- Purpose: shut the end of a hollow aircraft arm where it opens into an electronics pod, and hold the cable bundle that passes through.
- Tube bore: 39 mm, smooth, square-cut end.
- Bundle: 10 mm across, on the tube's axis. It is sealed in with silicone after fitting.
- The part sits with its outer face 12 mm inside the tube's end, and goes in from that end.
- Cable slack is coiled in the tube behind it, so folding the arm gives only light pulls.
- Damp air and condensation in the tube; vibration from the motor.
- Annual need: 120,000.

I mould this in EPDM so that the fit comes from the rubber, without any fastener. The outside is 39.6 mm across in a 39 mm bore, and this 0.6 mm of squeeze both seals and holds.

A solid plug would be stiff and heavy, so the section is a cup. A 2 mm floor closes the tube. An outer lip, which stands 8 mm beyond the floor and is about 2 mm thick, can flex against the bore. A matching collar round the 10 mm hole gives the bundle a long support instead of a sharp edge. The hole is as wide as the bundle and doesn't squeeze it, so the silicone has to hold the bundle and fill the gaps between its wires.

The room between lip and collar opens toward the pod, where the silicone is applied. The end that enters first is chamfered from 37.6 mm, less than the bore, so it starts by hand. The shape is round and has no undercut, and it leaves a simple two-part mould.

The part in build123d (millimetres):

```python
"""Tube bung. Shuts the tube toward the pod, and supports the cable bundle, which is sealed into it.
The floor's face at z = 0 lies deepest in the tube; the outer face, at z = 10, looks toward the pod."""

import math
from build123d import *

TUBE_D, TUBE_WALL = 42, 1.5
BUNG_L = 10
BUNDLE_D = 10


def outline(points, plane=Plane.XY):
    """A face through corners (x, y) or (x, y, radius), anticlockwise."""
    corners = []
    for before, point, after in zip(points[-1:] + points[:-1], points, points[1:] + points[:1]):
        at = Vector(*point[:2])
        if len(point) < 3 or not point[2]:
            corners.append([at])
            continue
        a, b = (Vector(*before[:2]) - at).normalized(), (Vector(*after[:2]) - at).normalized()
        half = math.radians(a.get_angle(b)) / 2
        reach = point[2] / math.tan(half)
        corners.append([at + a * reach, at + (a + b).normalized() * point[2] * (1 / math.sin(half) - 1), at + b * reach])
    edges = []
    for corner, after in zip(corners, corners[1:] + corners[:1]):
        edges += [Edge.make_three_point_arc(*corner)] if len(corner) > 1 else []
        edges += [Edge.make_line(corner[-1], after[0])] if (corner[-1] - after[0]).length > 1e-6 else []
    return Face(Wire(edges)).moved(plane.location)


def turned(points):
    """Corners (radius, z), revolved about z."""
    return Solid.revolve(outline(points, Plane.XZ), 360, Axis.Z)


r, bore = TUBE_D / 2 - TUBE_WALL + 0.3, BUNDLE_D / 2
with BuildPart() as bung:
    add(turned([(bore, 0), (r - 1, 0), (r, 1.5), (r, BUNG_L), (r - 2, BUNG_L), (r - 2.4, 2), (bore + 2.4, 2), (bore + 2, BUNG_L), (bore, BUNG_L)]))

result = bung.part
```
